At the front of a glider's nose boom we measure total pressure, angle of attack and sideslip. Design the tip that faces the air.

It closes a stainless tube of 20 mm outside diameter. From the tube's front end, which is the datum, a seat of 13 mm bore runs 14 mm deep. Behind the tip, five stainless pressure lines of 2.4 mm outside diameter come up inside the tube, whose bore beyond the seat is 12 mm. One line serves the centre; the others serve up, down, left and right. A plug is brazed into the tube's rear end; its keyway faces up in the glider. Joints to tube and lines must be airtight and permanent.

Airspeed is 70 m/s, so the air pushes with about 1 N. The tip also enters the sea first and must not corrode. Two a year.

Five directions must be sensed on one small face. I turn the tip from 316 bar, the same family of steel as tube and lines, so everything can be silver-brazed. To stand sea water, the braze must be a zinc-free silver alloy with about 2% nickel; with common ones, corrosion creeps along the face between braze and stainless steel and opens the joint.

The front is a 45 degree cone with a 5 mm flat. The centre hole opens in the flat; the four others, 3.5 mm off the axis, break out mainly on the cone, so each reads a different pressure when the flow tilts. All five are 2.5 mm and run straight through, which leaves 0.05 mm all round a line for braze. One millimetre of steel remains between the centre hole and its neighbours.

Behind a 20 mm shoulder flush with the tube, a spigot of 12.92 mm enters the 13 mm seat by 8 mm. The outer holes still have 1.7 mm of wall there. The tip adds 10 mm to the tube's length.

The model, in FreeCAD:

```python
"""Probe tip. A five-hole probe: total pressure, angle of attack and sideslip. A jig holds its holes square to the plug's keyway while both are brazed."""

import FreeCAD as App
import Part
from FreeCAD import Vector

BOOM_D = 20
PROBE = 10
PROBE_HOLES = [(0, 0), (3.5, 0), (0, 3.5), (-3.5, 0), (0, -3.5)]
BOOM_SEAT = (13, 14)


def profile(points):
    """A section of (radius, z) points, to revolve about Z."""
    points = [Vector(r, 0, z) for r, z in points]
    return Part.Face(Part.makePolygon(points + points[:1]))


def holes(places, d, depth=100):
    """Cutters for through holes along Z at the places."""
    return [Part.makeCylinder(d / 2, depth, Vector(x, y, -depth / 2)) for x, y in places]


spigot = BOOM_SEAT[0] / 2 - 0.04
part = profile([(0, -8), (spigot - 0.5, -8), (spigot, -7.5), (spigot, 0), (BOOM_D / 2, 0), (BOOM_D / 2, PROBE - 7.5), (2.5, PROBE), (0, PROBE)]).revolve(Vector(0, 0, 0), Vector(0, 0, 1), 360)
part = part.cut(holes(PROBE_HOLES, 2.5))

result = part
Part.show(result)
```
